A small ornament closes the exposed fence end of each arm on a grooving plane that is often given as a present. It covers a round wooden spigot, 7.9 mm across and 10 mm long, and sits against the arm's flat end, which offers a circle 20 mm across around the spigot. It carries no working load but gets knocked on the bench and in the tool chest, and 80 are needed a year.

With no load to carry, looks and knocks decide. A flattened ball 19.6 mm across on a collar has no spike to snap off or catch a sleeve, and the 18.4 mm base stays inside the arm's end face.

It is turned from acrylic rod and polished, which suits 80 a year without a mould. The socket is a stock 8 mm drill size, 11 mm deep. That leaves 0.05 mm all round and 1 mm at the bottom for glue, so the base closes on the wood. The neck is 13 mm across and keeps a 2.5 mm wall around the socket.

The part in OpenSCAD (millimetres):

```openscad
// Finial.

$fn = 96;

TENON_D = 8;
TENON_L = 10;
FINIAL_L = 19.5;
SOCKET_L = TENON_L + 1;
// [radius, height, fillet]
FINIAL = [[4.2, FINIAL_L, 0.4], [4.2, 18.6], [9.8, 16.5, 6], [9.8, 9.4, 6], [7.3, 7.1], [7.9, 6.4], [6.5, 5, 1.2], [6.5, 3, 1.2],
          [9.2, 3], [9.2, 0]];
eps = 0.01;

function unit(v) = v / norm(v);
function xy(c) = [c[0], c[1]];

// The arc of radius r that rounds corner p between its neighbours a and b.
function fillet(a, p, b, r) =
    let (
        u = unit(a - p),
        v = unit(b - p),
        half = acos(u * v) / 2,
        centre = p + unit(u + v) * r / sin(half),
        start = p + u * r / tan(half) - centre,
        from = atan2(start[1], start[0]),
        sweep = (180 - 2 * half) * sign(cross(p - a, b - p)),
        steps = ceil($fn * abs(sweep) / 360)
    )
    [for (i = [0:steps])
        let (t = from + sweep * i / steps)
        centre + r * [cos(t), sin(t)]];

// The face inside a list of corners.
module outline(corners) {
    n = len(corners);
    polygon([
        for (i = [0:n - 1])
            let (
                c = corners[i],
                a = xy(corners[(i + n - 1) % n]),
                b = xy(corners[(i + 1) % n])
            )
            each len(c) > 2 ? fillet(a, xy(c), b, c[2]) : [c]
    ]);
}

difference() {
    rotate_extrude()
        outline(concat([[0, 0], [0, FINIAL_L]], FINIAL));
    translate([0, 0, -eps])
        cylinder(d = TENON_D, h = SOCKET_L + eps);
}
```
